A measuring wheel rides on a moving paper web and turns an encoder. Your arm carries both and lets them rise and fall, with no spring: weight alone must keep the wheel down, with 1 to 3 N.

From the pivot, seen from the front: the wheel's axis is 55 mm right and 5 down. The pivot is a shoulder screw, 6 mm across and 10 mm long under its head, set in the machine's plate. A 4 mm pin stands 4 mm out of that plate, 20 mm right of the pivot; use it to stop the arm at 15 degrees of lift, without holding the wheel off the web.

The encoder, 30 mm across and 65 g, goes on the arm's front, with three M3 threads on a 22 mm circle, one straight up. The wheel weighs 85 g. Left of the pivot another part's top lies 10 mm below it. 60 a year.

Weight is wanted here, so I needn't thin the arm. In 9.53 mm aluminium it weighs about 50 g. With 150 g of encoder and wheel at its end, the wheel presses on the web with about 1.8 N, in the middle of the range.

The shoulder is 10 mm long, so 9.53 mm of plate turns freely under its head with 0.5 mm of play. The bore is 6.03 mm along the full thickness, which keeps the wheel square to the web.

The outline tapers from a 9 mm radius at the pivot, clear of the part below it, to 16 mm round the encoder. A short rounded nose stands left of the pivot.

The stop needs no extra part. The pin runs in a 10 mm pocket, 4.5 mm deep, in the arm's back. It meets the pocket's wall at 15 degrees of lift, and at rest 2 degrees stay free, so the wheel always reaches the web. The encoder's screws are countersunk in the back, so nothing drags on the plate. All holes and the outline are milled from that side.

The part in CadQuery (millimetres):

```python
"""Wheel arm."""

from math import acos, asin, atan2, cos, degrees, dist, radians, sin
import cadquery as cq

ORIGIN = (0, 0)


def step(start, length, angle, aside=0):
    """The place that lies length along a line from start, and aside to its left."""
    c, s = cos(radians(angle)), sin(radians(angle))
    return (start[0] + length * c - aside * s, start[1] + length * s + aside * c)


def ring(centre, diameter, count, first=0):
    return [step(centre, diameter / 2, first + 360 * k / count) for k in range(count)]


MID_PLATE = 9.53
LEAD_IN = 0.4
CLEARANCE = {2.5: 2.9, 3: 3.4, 4: 4.5, 5: 5.5}
SUNK_HEAD = {3: 6.72, 4: 8.96}
DOWEL_D = 4
DECK_Z = 88
WHEEL_D = 56
WHEEL_PIVOT = (246, 121)
WHEEL_AT = (301, DECK_Z + WHEEL_D / 2)
WHEEL_ARM = (WHEEL_AT[0] - WHEEL_PIVOT[0], WHEEL_AT[1] - WHEEL_PIVOT[1])
WHEEL_STOP = 20
WHEEL_LIFT = 15
WHEEL_POCKET = 10
ENCODER_D = 30
ENCODER_PCD = 22

# The underside, seen from below: its y runs against the part's y
UNDERSIDE = cq.Workplane(cq.Plane(origin=(0, 0, -MID_PLATE), xDir=(1, 0, 0), normal=(0, 0, -1)))


def under(places):
    return [(x, -y) for x, y in places]


def tangents(a, radius_a, b, radius_b):
    """The four points at which a band round two circles leaves them."""
    way, lean = degrees(atan2(b[1] - a[1], b[0] - a[0])), degrees(acos((radius_a - radius_b) / dist(a, b)))
    return [step(a, radius_a, way - lean), step(b, radius_b, way - lean), step(b, radius_b, way + lean), step(a, radius_a, way + lean)]


ENCODER_HOLES = ring(WHEEL_ARM, ENCODER_PCD, 3, 90)

swing = degrees(2 * asin((WHEEL_POCKET - DOWEL_D) / 4 / WHEEL_STOP))
tail = tangents((-11, 1), 6, ORIGIN, 9)
beam = tangents(ORIGIN, 9, WHEEL_ARM, ENCODER_D / 2 + 1)

arm = (
    cq.Workplane("XY")
    .moveTo(*tail[0])
    .lineTo(*tail[1])
    .tangentArcPoint(beam[0], relative=False)
    .lineTo(*beam[1])
    .tangentArcPoint(beam[2], relative=False)
    .lineTo(*beam[3])
    .tangentArcPoint(tail[2], relative=False)
    .lineTo(*tail[3])
    .tangentArcPoint(tail[0], relative=False)
    .close()
    .extrude(-MID_PLATE)
)

# A fitted bore with its lead-in
arm = arm.copyWorkplane(UNDERSIDE).pushPoints([ORIGIN]).cskHole(6.03, 6.03 + 2 * LEAD_IN, 90)

arm = (
    arm.copyWorkplane(UNDERSIDE)
    .pushPoints(under([step(ORIGIN, WHEEL_STOP, swing - WHEEL_LIFT)]))
    .circle(WHEEL_POCKET / 2)
    .cutBlind(-4.5)
)

arm = (
    arm.copyWorkplane(UNDERSIDE)
    .pushPoints(under(ENCODER_HOLES))
    .cskHole(CLEARANCE[3], SUNK_HEAD[3], 90)
)

result = arm
```
